A felt filter bag hangs in the mouth of a vacuum cleaner's tank, and this ring carries it. Radii are from the tank's axis; heights are from the crest of the tank's rim.
- The tank's rim is a round curl of 5.8 mm radius, centred at radius 204. Below it the bore has a radius of 198.2 mm.
- The head's foam seal presses down on radii 190 to 206 and must still reach the crest.
- The head's bowl hangs inside: radius 193 down to −45, and radius 171 down to −60.
- The bag is sewn on; its mouth has an inner radius of 139 mm at −72.
- A basket rests on this part: body radius 134.5 under the flange, narrowing to 131 at −88; flange radius 146, 3.5 mm thick.
- A blocked bag puts 24 kPa upward on it.
- Lifted out by hand for wet work.
- 20,000 a year.

This is a stepped ring that follows the room between bowl and tank. It is injection moulded in PP, 2 mm thick throughout. Every step goes inward on the way down, so the mould simply opens up and down.

The outer edge stops at radius 200.4, on the inner shoulder of the curl. That leaves the crest bare, so the foam seals on steel and on the ring at once. Below the edge the wall clears the tank's bore by 1 to 3 mm.

A level shelf at −68 carries the basket's flange, which then has 4.5 mm to the bowl's floor. If the bag blocks, the ring rises until the basket meets the bowl, and the bowl takes the push.

Inside the shelf a lip reaches down to −87.5. From the bag's mouth at −72 it gives the seam 15.5 mm of height, and it tapers like the bag.

The model, in CadQuery:

```python
"""Filter rim."""

from math import sqrt
import cadquery as cq

tank_r = 199
sheet = 0.8
curl_r = 5
filter_r = 200.4
filter_wall = 2
curl_z = lambda r: sqrt((curl_r + sheet) ** 2 - (tank_r + curl_r - r) ** 2) - curl_r - sheet
filter_z = curl_z(filter_r) + filter_wall / 2  # it lies on the inner shoulder of the curl
filter_line = [(filter_r, filter_z), (196.3, filter_z), (194.2, -46), (172, -69), (139, -69), (135, -88)]


def dish(line, thick, radius):
    """An even wall of revolution along a centre line with rounded corners."""
    # run both ends on past the rim and the floor, and close the loop out there
    (r0, z0), (r1, z1) = line[-2:]
    end_r, end_z = 2 * r1 - r0, 2 * z1 - z0
    far_r = line[0][0] + 10
    loop = [(far_r, line[0][1]), *line[1:-1], (end_r, end_z), (far_r, end_z)]
    centre = cq.Wire.makePolygon([cq.Vector(r, 0, z) for r, z in loop], close=True)
    centre = centre.fillet2D(radius, centre.Vertices())
    sides = centre.offset2D(thick / 2) + centre.offset2D(-thick / 2)
    wall = cq.Workplane("XZ").newObject(sides).toPending().revolve(360, (0, 0), (0, 1))
    # keep the wall between the rim and the end of the line
    window = cq.Workplane("XY", origin=(0, 0, z1)).circle(line[0][0]).extrude(line[0][1] + thick - z1)
    return wall.intersect(window)


floor_z = filter_line[-1][1] + 0.5
above = cq.Workplane("XY", origin=(0, 0, floor_z)).circle(filter_r + 10).extrude(10 - floor_z)

result = dish(filter_line, filter_wall, 1.8).intersect(above)
```
